At each end of its stroke, the piston of an air cylinder has to land on something softer than the aluminium cap. Please design that piece; both ends use the same one, 20,000 a year.

Heights count from the floor of its seat in the cap. The seat is 27 mm in diameter and 2.6 mm deep, with an undercut 28.2 mm wide and 1.3 mm high at the floor. It must stay put there without glue. The piston's flat face, 31 mm across, has to come to rest at 4.0 mm, which sets the stroke. Keep the middle 16 mm clear for a nut.

The blow is 0.56 J with 1,257 N of air force behind it, at -10 to 70 °C, in grease. Air arrives outside the piece and must also reach the middle of the piston while it rests there.

The piece is a ring of TPU, 95 Shore A, 27 mm outside, 17 mm inside and 4 mm high, so it stands 1.4 mm above the cap. That 1.4 mm is all the travel before metal meets metal.

Four notches, 2.5 mm wide and 1.4 mm deep, cross the top to let air into the middle. They leave about 296 mm² of contact, so steady air force presses with 1,257 / 296 = 4.2 MPa. I estimate 0.65 mm of squeeze under the blow, and 1.05 mm at 80 °C where the material is about half as stiff. Both need testing.

A 28 mm foot, 1.2 mm high, catches 0.5 mm a side in the undercut. Its 0.6 mm ramp lets it snap in by hand. Injection moulding suits the number; the walls are even and the mould parts at the top of the foot, with a straight pull.

CAD program (CadQuery, mm):

```python
"""Buffer. Its foot, on z = 0, snaps into the cap; heights above the floor of the seat run toward -z, so the piston lands on z = -4. The notches let air past while the piston rests on it"""

import cadquery as cq

BUFFER_D, BUFFER_ID, BUFFER_H = 27, 17, 4  # 95 Shore A
BUFFER_PROUD = 1.4  # an end blow of 0.56 J at 10 bar takes 0.65 of it, and 1.05 at 80 C
FOOT_D, FOOT_H, FOOT_RAMP = 28, 1.2, 0.6
NOTCH_W, NOTCHES, NOTCH_ANGLE = 2.5, 4, 60

notches = (
    cq.Workplane("XY", origin=(0, 0, -BUFFER_H))
    .polarArray(BUFFER_ID / 2, NOTCH_ANGLE, 360, NOTCHES)
    .rect(FOOT_D - BUFFER_ID, NOTCH_W)
    .extrude(BUFFER_PROUD)
)

buffer = (
    cq.Workplane("XY")
    .circle(BUFFER_D / 2)
    .extrude(-BUFFER_H)
    .union(cq.Workplane("XY").circle(FOOT_D / 2).extrude(-FOOT_H))
    .faces(">Z")
    .edges()
    .chamfer(FOOT_RAMP)
    .faces(">Z")
    .workplane(origin=(0, 0, 0))
    .hole(BUFFER_ID)
    .cut(notches)
)

result = buffer
```
